Two joints of a robot meet in this housing: the elbow, and the roll of the forearm. Datum: elbow axis (x) and middle plane; y forward, z up; mm.

- Elbow reducer: pilot Ø113, 24 deep; flange Ø133 on x 12; 16 M5 on a 123 circle.
- Elbow motor: face x −26, spigot 70, four M5 on 90, true to the reducer.
- Roll axis: along y at z 155. Reducer body Ø90, flange Ø110 on y 144, 12 M4 on 102.
- Roll bearing: outer ring Ø120, y 169 to 185, clamped by a cap with 12 M4 on 131.
- Roll motor: x −63, face y 58, spigot 50, four M4 on 70. Its gears, Ø84 and Ø48, run in oil at y 98 to 114.
- Cables enter by an M32 gland. The leads of the elbow and roll motors leave by an M25 gland on x −18, at y 92, z 70; the others leave through a turning Ø25 tube on the roll axis, sealed by a 25 × 40 × 7 ring.
- Rear cap: on the roll axis, face y 58, spigot 44, three M3 on 51.
- Process gear: four M5 on top, at x ±32, y 82 and 158, z 231.
- Elbow stops: the joint turns from −80 to 150 degrees, upward positive, with the forearm level at 0. 3 degrees past each limit this housing meets a Ø25 buffer on the lower arm, its middle 95 from the elbow axis at x 52, with about 9 kN.
- Peak torque: 612 N m elbow, 127 roll.
- 300 a year; low mass.

Oil and cables share this housing, so it has two rooms with a wall between them. It is sand-cast in A356 with two cores and milled.

The wall runs from y 84 to 94 and holds the tube's seal in a 40 mm seat, 7 deep. Gears and roll reducer lie ahead of it; drilled ways join them to a filler and a drain thread at the rear. Behind it, a duct leads down through the web to both glands.

The elbow's drum is 144 mm across. The motor's 70 mm bore runs through into the reducer's pilot, so both can be bored from one side in one setting and stay true.

The roll housing is 136 mm across, widened to 142 at the mouth for the cap's screws. The bearing seat is 13 deep for a 16 mm ring. The ring stands 3 mm proud, so the cap can press on it.

Two cast lugs stand beside the drum. They are the elbow's end stops: each meets a buffer on the lower arm 3 degrees past the joint's limit, should the controller fail to halt it.

The part in build123d (millimetres):

```python
"""Elbow housing."""

import math
from dataclasses import dataclass
from functools import cache
from build123d import *

J4_Z = 155  # elbow up to the forearm's line
ELBOW_RANGE = (-80, 150)
OVERTRAVEL = 3  # from the controller's limit to the buffer, at shoulder and elbow
LEAD = 0.5  # lead-in chamfer of bores and spigots
PITCH = {3: 0.5, 4: 0.7, 5: 0.8, 6: 1, 8: 1.25, 10: 1.5, 12: 1.75, 16: 2, 20: 2.5}
TAP_DRILL = {3: 2.5, 4: 3.3, 5: 4.2, 6: 5, 8: 6.8, 10: 8.5, 12: 10.2, 16: 14, 20: 17.5}
DRILL_POINT = 140
RUN_ON = 2.5  # pitches of drilled hole under a blind thread
WAYS = {"+X": ((1, 0, 0), (0, 1, 0)), "-X": ((-1, 0, 0), (0, -1, 0)), "+Y": ((0, 1, 0), (-1, 0, 0)), "-Y": ((0, -1, 0), (1, 0, 0)), "+Z": ((0, 0, 1), (1, 0, 0)), "-Z": ((0, 0, -1), (1, 0, 0))}
DOWN = (Align.CENTER, Align.CENTER, Align.MAX)


def facing(way, x=0, y=0, z=0):
    """The plane through a point that looks along an axis; on upright planes the second coordinate is height."""
    return Plane((x, y, z), x_dir=WAYS[way][1], z_dir=WAYS[way][0])


def polar(r, angle):
    return r * math.cos(math.radians(angle)), r * math.sin(math.radians(angle))


def ring(pcd, count, start=0):
    return [polar(pcd / 2, start + 360 * k / count) for k in range(count)]


def triples(pcd, start):
    """Nine screws in three groups, between the crankshafts of a cycloidal reducer."""
    return [polar(pcd / 2, start + 120 * k + a) for k in range(3) for a in (-32, 0, 32)]


@dataclass(frozen=True)
class Holes:
    """Like holes below a plane. kind: clear, tap or ream; sink: diameter and height of the spot face above the plane."""
    plane: Plane
    spots: list
    d: float
    depth: float
    kind: str = "clear"
    blind: bool = False
    sink: tuple = None
    pitch: float = None

    @property
    def lead(self):
        return self.pitch or PITCH[self.d]

    @property
    def drill(self):
        if self.kind == "tap":
            return self.d - self.pitch if self.pitch else TAP_DRILL[self.d]
        return round(self.d - 0.2, 1) if self.kind == "ream" else self.d

    @property
    def drilled(self):
        """Depth of the drill's full diameter."""
        return self.depth + self.blind * {"tap": RUN_ON * (self.kind == "tap" and self.lead), "ream": 1, "clear": 0}[self.kind]

    @property
    def point(self):
        return self.drill / 2 / math.tan(math.radians(DRILL_POINT / 2))

    def seats(self, lift=0):
        return [self.plane.location * Pos(x, y, lift) for x, y in self.spots]


def zero_hole(plane):
    """One of an axis's two holes, which a two-pin gauge enters when the axis stands at zero"""
    return Holes(plane, [(0, 0)], 3, 2.5, blind=True)


def plug_thread(plane, spots=((0, 0),), sunk=3):
    """The seat of a screw plug M10 x 1, at the mouth of a drilled way."""
    return Holes(plane, list(spots), 10, 10, "tap", True, (15, sunk), 1)


@dataclass(frozen=True)
class Bore:
    """A stepped bore below a plane: (diameter, depth) from the mouth inward, each mouth with a lead-in."""
    plane: Plane
    steps: tuple


def spun(points):
    return Solid.revolve(Face(Wire.make_polygon([(r, 0, z) for r, z in points])), 360, Axis.Z)


def drill(*patterns):
    """Cuts holes into the piece that is being built."""
    cutters = []
    for h in patterns:
        top = [(0, h.sink[1]), (h.sink[0] / 2, h.sink[1]), (h.sink[0] / 2, 0), (h.d / 2, 0)] if h.sink else [(0, 1), (h.d / 2, 1)]
        if not h.blind:
            end = [(h.d / 2, -h.depth - 0.5), (0, -h.depth - 0.5)]
        else:
            end = [(h.d / 2, -h.depth), *([(h.drill / 2, -h.depth), (h.drill / 2, -h.drilled)] if h.kind != "clear" else []), (0, -h.drilled - h.point)]
        cutter = spun(top + end)
        cutters += [cutter.moved(seat) for seat in h.seats()]
    add(cutters, mode=Mode.SUBTRACT)


def bore(*bores):
    """Cuts stepped bores into the piece that is being built."""
    for b in bores:
        points, top = [(0, 0)], 0
        for d, depth in b.steps:
            points += [(d / 2 + LEAD, -top), (d / 2, -top - LEAD), (d / 2, -depth)]
            top = depth
        add(spun([*points, (0, -top)]).moved(b.plane.location), mode=Mode.SUBTRACT)


@dataclass(frozen=True)
class Servo:
    """AC servo with brake, absolute encoder and shaft seal. z = 0 is the flange's face, the shaft points to +z, the sockets to +x."""
    frame: int
    flange: int
    spigot: int
    pcd: int
    screw: int
    shaft: int
    shaft_l: int
    key: int
    stack: int  # flange to the end of the stator housing
    shield: int  # flange to the end of the brake's shield
    length: int
    cap: int
    flat: int  # width of a side between the corner flutes
    watts: int
    torque: float
    seal: tuple  # outside diameter and width of the lip seal in the spigot
    grams: tuple  # housing, stator, rotor, brake, encoder, cap, seal

    @property
    def spots(self):
        return ring(self.pcd, 4, 45)


MEDIUM = Servo(80, 8, 70, 90, 5, 19, 35, 6, 61, 98, 112, 68, 48, 750, 2.4, (35, 7), (1100, 680, 600, 380, 10, 45, 8))
SMALL = Servo(60, 7, 50, 70, 4, 14, 30, 5, 72, 106, 124, 58, 34, 400, 1.27, (30, 7), (580, 460, 340, 170, 8, 40, 6))


@dataclass(frozen=True)
class Cycloid:
    """Two-stage cycloidal reducer. z = 0 is the case flange's seat, the output lies toward +z"""
    od: int
    flange: int
    pcd: int
    screw: int
    pilot: int
    depth: int
    nose: int
    out_d: int
    out_z: int
    out_pcd: int
    out_screw: int
    out_start: int
    dowel: int
    ratio: int
    rated: int
    peak: int
    grams: int

    @property
    def spots(self):
        return ring(self.pcd, 16, 11.25)

    @property
    def out_spots(self):
        return triples(self.out_pcd, self.out_start)

    @property
    def dowel_spot(self):
        return polar(self.out_pcd / 2, self.out_start + 60)


RV25 = Cycloid(133, 16, 123, 5, 113, 24, 28, 94, 38, 62, 8, 270, 8, 137, 245, 612, 3800)
GREASE_WAY = 8


@dataclass(frozen=True)
class Wave:
    """Strain-wave unit. z = 0 is the flange's input side, the output lies toward +z"""
    od: int
    flange: int
    pcd: int
    count: int
    screw: int
    body: int
    depth: float
    out_d: int
    out_z: int
    out_pcd: int
    out_count: int
    out_screw: int
    bore: int
    shaft: int
    in_d: int
    in_pcd: float
    dowel_r: int
    ratio: int
    rated: int
    peak: int
    grams: int
    build: str

    @property
    def spots(self):
        return ring(self.pcd, self.count, 180 / self.count)

    @property
    def out_spots(self):
        return ring(self.out_pcd, self.out_count)

    @property
    def dowel_spot(self):
        return polar(self.dowel_r, 180 / self.out_count)

    @property
    def in_spots(self):
        return ring(self.in_pcd, 6)

    @property
    def in_z(self):
        return -self.depth - WAVE_INPUT_L


WAVE25 = Wave(110, 9, 102, 12, 4, 90, 27.5, 76, 21, 66, 12, 4, 29, 35, 42, 35.5, 33, 50, 51, 127, 1400, "hollow, high-torque series, without output bearing")
WAVE_INPUT_L = 6


@dataclass(frozen=True)
class Stop:
    """A block on a hub of the lower arm, with a buffer on both flanks."""
    angle: int  # from straight up toward the front
    r: int  # the buffers' middle, from the axis
    x: int  # and along it
    d: int  # their diameter
    half: int  # half the block's thickness

    @property
    def lug_x(self):
        return self.x + self.d / 2 - 2


ELBOW_STOP = Stop(-149, 95, 52, 25, 18)
BUFFER_H = 14
LUG_L = 36


def lug_outline(stop, limit, root=None):
    """The lug that a buffer meets past that limit of the joint, across an axis along x."""
    side, inner, outer = math.copysign(1, limit), root or stop.r - stop.d / 2 + 2, stop.r + stop.d / 2 + 1
    with BuildSketch() as outline:
        with Locations(Rot(Z=-stop.angle - limit - side * OVERTRAVEL) * Pos(side * (stop.half + BUFFER_H + LUG_L / 2), (inner + outer) / 2)):
            RectangleRounded(LUG_L, outer - inner, 2)
    return outline.sketch


TRUNK_GLAND = 32
TRUNK_SEAT = 43
J3_SEAT_X = 12
ELBOW_R, ELBOW_X0, ELBOW_X1 = 72, -26, 32
ROLL_R, ROLL_Y0, ROLL_Y1 = 68, 58, 182
WEB_X0, RIB_T, RIB_FOOT, RIB_TOP = -18, 9, (0, 70), J4_Z - 32
WEB_FRONT = ((ROLL_Y1 - 8, J4_Z - 70), (108, 32), (56, -42))  # the front edge's arc
WEB_BEAD, WEB_BEAD_SIZE = ((160, 85), (130, 62), (102, 35)), (9, 3)  # its arc along that edge; width and height
CROSS_RIB = [(12, 60), (38, 60), (56, 88), (30, 88)]  # between the two ribs at the back
ROLL_PADS, ROLL_PAD = (82, 158), (84, 15, 76)  # places; length, width and height over the axis
SADDLE = (40, 4)  # width and depth of the relief between each pad's ends
GEAR_MODULE, PINION_TEETH, GEAR_TEETH = 1.5, 30, 54
J4_MOTOR_X = -GEAR_MODULE * (PINION_TEETH + GEAR_TEETH) / 2
BOSS, BOSS_L = 68, 70
J4_SEAT_Y, BULKHEAD = 144, (84, 94)  # the roll reducer's seat and the wall behind the gears
TUBE_SEAL = (25, 40, 7)
ROLL_BEARING, ROLL_BEARING_Y = (80, 120, 16), 169
ROLL_BEAD_R, ROLL_BEAD_L, BEARING_CAP_PCD = 71, 14, 131  # the housing's mouth, which takes the screws of the bearing's cap
CAP_O_RING_SEAT = (124, 1)
CAP_SPIGOT = 44
CAP_PCD = 51
ELBOW_PEG = (54, 86, 18)  # angle, radius and length of the peg on the web
LEDGE_Y, LEDGE_Z, LEDGE_H = (62, 172), (86, 110), 8  # the ledge under the roll housing
HARNESS_ROOM, HARNESS_ROOM_AT, ELBOW_WALL = (58, 76, 26), (-4, -8), 7
J3_BORE = Bore(facing("+X", ELBOW_X1), ((RV25.od + 1, ELBOW_X1 - J3_SEAT_X), (RV25.pilot, ELBOW_X1 - J3_SEAT_X + RV25.depth + 2)))
J3_MOTOR_BORE = Bore(facing("-X", ELBOW_X0), ((MEDIUM.spigot, J3_SEAT_X - RV25.depth - 2 - ELBOW_X0),))
J3_CASE_THREADS = Holes(facing("+X", J3_SEAT_X), RV25.spots, 5, 16, "tap", True)
J3_MOTOR_THREADS = Holes(J3_MOTOR_BORE.plane, MEDIUM.spots, 5, J3_MOTOR_BORE.steps[0][1], "tap")
J3_GREASE = Holes(J3_MOTOR_BORE.plane, [(0, -50)], 10, J3_MOTOR_BORE.steps[0][1], "tap", pitch=1)  # inlet
ELBOW_ZERO = zero_hole(facing("-Y", 6, -ELBOW_R))
J4_BORE = Bore(facing("+Y", 0, ROLL_Y1, J4_Z), (CAP_O_RING_SEAT, (ROLL_BEARING[1], ROLL_Y1 - ROLL_BEARING_Y), (WAVE25.od + 2, ROLL_Y1 - J4_SEAT_Y), (WAVE25.body, ROLL_Y1 - J4_SEAT_Y + 22)))
J4_CASE_THREADS = Holes(facing("+Y", 0, J4_SEAT_Y, J4_Z), WAVE25.spots, 4, 12, "tap", True)
BEARING_CAP_THREADS = Holes(J4_BORE.plane, ring(BEARING_CAP_PCD, 12, 15), 4, 10, "tap", True)
CAP_BORE = Bore(facing("-Y", 0, ROLL_Y0, J4_Z), ((CAP_SPIGOT, ELBOW_WALL),))
CAP_THREADS = Holes(CAP_BORE.plane, ring(CAP_PCD, 3, 90), 3, ELBOW_WALL, "tap")
OIL_PLUGS = plug_thread(facing("-Y", 0, ROLL_Y0 + 2, J4_Z), [(-33, 39), (-33, -39)])  # filler and drain
OIL_WAYS = Holes(OIL_PLUGS.plane, OIL_PLUGS.spots, GREASE_WAY, BULKHEAD[1] - ROLL_Y0 + 1, blind=True)
TUBE_SEAL_BORE = Bore(facing("-Y", 0, BULKHEAD[0], J4_Z), ((TUBE_SEAL[1], TUBE_SEAL[2]), (30, BULKHEAD[1] - BULKHEAD[0])))
J4_MOTOR_BORE = Bore(facing("-Y", J4_MOTOR_X, ROLL_Y0, J4_Z), ((SMALL.spigot, BULKHEAD[1] - ROLL_Y0),))
J4_MOTOR_THREADS = Holes(J4_MOTOR_BORE.plane, SMALL.spots, 4, 10, "tap", True)
ROLL_PAD_THREADS = Holes(facing("+Z", z=J4_Z + ROLL_PAD[2]), [(x, y) for x in (-32, 32) for y in ROLL_PADS], 5, 8, "tap", True)
ELBOW_PORT = Holes(Plane((7, 124, 51), x_dir=(1, 0, 0), z_dir=(0, *polar(1, -49))), [(0, 0)], TRUNK_GLAND, 12, "tap", sink=(TRUNK_SEAT, 10), pitch=1.5)  # the harness enters
MOTOR_PORT = Holes(facing("-X", WEB_X0), [(-92, 70)], 25, 7, "tap", pitch=1.5)  # leads of the elbow and roll motors


def roll_pad():
    """A pad's plan, a little wider at the parting."""
    with BuildSketch() as pad:
        x, y = ROLL_PAD[0] / 2, ROLL_PAD[1] / 2
        Polygon((x, y - 0.5), (0, y + 0.5), (-x, y - 0.5), (-x, 0.5 - y), (0, -y - 0.5), (x, 0.5 - y), align=None)
        fillet([v for v in pad.vertices() if abs(v.X) > 1], 6)
    return pad.sketch


@cache
def elbow_skin():
    with BuildPart() as skin:
        with BuildSketch(Plane.XY) as drum:  # elbow reducer's housing, drafted from the middle plane
            Polygon((ELBOW_X0, 0), (ELBOW_X1, 0), (ELBOW_X1, ELBOW_R - 0.7), (0, ELBOW_R), (ELBOW_X0, ELBOW_R - 0.6), align=None)
            fillet(drum.vertices().group_by(Axis.X)[0].sort_by(Axis.Y)[-1], 4)
        revolve(axis=Axis.X)
        with BuildSketch(facing("-Y", 0, ROLL_Y0, J4_Z)) as boss:  # the roll motor's boss
            root = polar(ROLL_R - 2, 118)
            Polygon(root, (J4_MOTOR_X - BOSS / 2, BOSS / 2 - 3), (J4_MOTOR_X - BOSS / 2, 3 - BOSS / 2), (root[0], -root[1]), align=None)
            fillet(boss.vertices().group_by(Axis.X)[0], 8)
        extrude(amount=-BOSS_L - 10)
        with BuildSketch(Plane.XY.offset(J4_Z)):  # its drafted front
            Polygon((-ROLL_R - 40, ROLL_Y0 + BOSS_L - 4), (0, ROLL_Y0 + BOSS_L + 8), (0, ROLL_Y1), (-ROLL_R - 40, ROLL_Y1), align=None)
        extrude(amount=ROLL_R, both=True, mode=Mode.SUBTRACT)
        with BuildSketch(Plane.XY.offset(J4_Z)):
            bead = ROLL_Y1 - ROLL_BEAD_L
            Polygon((0, ROLL_Y0), (ROLL_R, ROLL_Y0), (ROLL_R, bead - 10), (ROLL_BEAD_R, bead), (ROLL_BEAD_R, ROLL_Y1), (0, ROLL_Y1), align=None)
        revolve(axis=Axis((0, 0, J4_Z), (0, 1, 0)))
        with BuildSketch(Plane.YZ) as web:
            with BuildLine():
                ThreePointArc(*WEB_FRONT)
                Polyline(WEB_FRONT[2], (20, 0), (34, 70), (ROLL_Y0 + 1, J4_Z - 62), (ROLL_Y0 + 3, J4_Z - 30), (WEB_FRONT[0][0], J4_Z - 30), WEB_FRONT[0])
            make_face()
        extrude(amount=ELBOW_X1, dir=(1, 0, 0), taper=1.2)
        extrude(web.sketch, amount=-WEB_X0, dir=(-1, 0, 0), taper=1.2)
        with BuildSketch(Plane.YZ.offset(ELBOW_X1 - 1)):
            SlotArc(Edge.make_three_point_arc(*WEB_BEAD), WEB_BEAD_SIZE[0])
        extrude(amount=WEB_BEAD_SIZE[1] + 1, dir=(1, 0, 0), taper=10)
        for x in (WEB_X0 + 3, ELBOW_X1 - RIB_T):  # two ribs at the back
            with BuildSketch(Plane.YZ.offset(x)):
                Polygon(RIB_FOOT, (RIB_FOOT[0] + 40, RIB_FOOT[1] - 15), (ROLL_Y0 + 8, RIB_TOP - 35), (ROLL_Y0 + 8, RIB_TOP), (ROLL_Y0 - 2, RIB_TOP), align=None)
            extrude(amount=RIB_T)
        with BuildSketch(Plane.YZ.offset(WEB_X0 + RIB_T)):
            Polygon(*CROSS_RIB, align=None)
        extrude(amount=ELBOW_X1 - WEB_X0 - 1.5 * RIB_T)
        with BuildSketch(Plane.XY.offset(J4_Z + 48)):  # pads for process gear
            with Locations([(0, y) for y in ROLL_PADS]):
                add(roll_pad())
        extrude(amount=ROLL_PAD[2] - 48)
        with BuildSketch(Plane.YZ.offset(ELBOW_X1 - 1)):
            with Locations(polar(ELBOW_PEG[1], 90 - ELBOW_PEG[0])):
                Circle(9)
        extrude(amount=ELBOW_PEG[2] + 1, taper=2)
        with BuildSketch(Plane.YZ.offset(ELBOW_X1 - 1)):
            with Locations((sum(LEDGE_Y) / 2, sum(LEDGE_Z) / 2)):
                RectangleRounded(LEDGE_Y[1] - LEDGE_Y[0], LEDGE_Z[1] - LEDGE_Z[0], 4)
        extrude(amount=LEDGE_H + 1, taper=10)
        for limit, foot in zip(ELBOW_RANGE, (0, ELBOW_X1 - RIB_T + 1)):  # each lug stands on an ear of the drum
            extrude(Plane.YZ.offset(foot) * lug_outline(ELBOW_STOP, limit, ELBOW_R - 14), amount=ELBOW_X1 - foot - 0.5, taper=1.1)
            extrude(Plane.YZ.offset(foot) * lug_outline(ELBOW_STOP, limit), amount=ELBOW_STOP.lug_x - foot, taper=1.1)
        extrude(Plane.YZ * lug_outline(ELBOW_STOP, ELBOW_RANGE[0], ELBOW_R - 14), amount=WEB_X0 / 2, taper=1.1)
    return skin.part


@cache
def elbow_room():
    """The gear room, and the harness room behind it that runs down into the web"""
    with BuildPart() as room:
        with BuildSketch(facing("+Y", 0, BULKHEAD[1], J4_Z)):
            Circle(WAVE25.body / 2 + 8)
            with Locations((-J4_MOTOR_X, 0)):
                Circle(SMALL.spigot / 2 + 2)
        extrude(amount=J4_SEAT_Y - 22 - BULKHEAD[1])
        with BuildSketch(facing("+Y", 0, ROLL_Y0 + ELBOW_WALL, J4_Z)):
            with Locations(HARNESS_ROOM_AT):
                RectangleRounded(*HARNESS_ROOM)
        extrude(amount=BULKHEAD[0] - ROLL_Y0 - ELBOW_WALL)
        with BuildSketch(Plane.YZ.offset(WEB_X0 + ELBOW_WALL)) as duct:
            back = ROLL_Y0 + ELBOW_WALL
            Polygon((back, J4_Z - 20), (BULKHEAD[0], J4_Z - 20), (BULKHEAD[0], J4_Z - 50), (BULKHEAD[0] + 4, J4_Z - 63), (150, J4_Z - 71), (102, 38), (80, 18), (52, 62), (back, J4_Z - 67), align=None)
            fillet([v for v in duct.vertices() if v.Y < J4_Z - 68], 5)
        extrude(amount=ELBOW_X1 - WEB_X0 - 2 * ELBOW_WALL, dir=(1, 0, 0))
    return room.part


with BuildPart() as elbow:
    add(elbow_skin())
    add(elbow_room(), mode=Mode.SUBTRACT)
    with Locations([(0, y, J4_Z + ROLL_PAD[2]) for y in ROLL_PADS]):
        Box(SADDLE[0], ROLL_PAD[1] + 2, SADDLE[1], align=DOWN, mode=Mode.SUBTRACT)
    bore(J3_BORE, J3_MOTOR_BORE, J4_BORE, CAP_BORE, TUBE_SEAL_BORE, J4_MOTOR_BORE)
    drill(J3_CASE_THREADS, J3_MOTOR_THREADS, J3_GREASE, J4_CASE_THREADS, J4_MOTOR_THREADS, BEARING_CAP_THREADS, CAP_THREADS, OIL_PLUGS, ROLL_PAD_THREADS, ELBOW_PORT, MOTOR_PORT, ELBOW_ZERO)
    drill(OIL_WAYS)

result = elbow.part
```
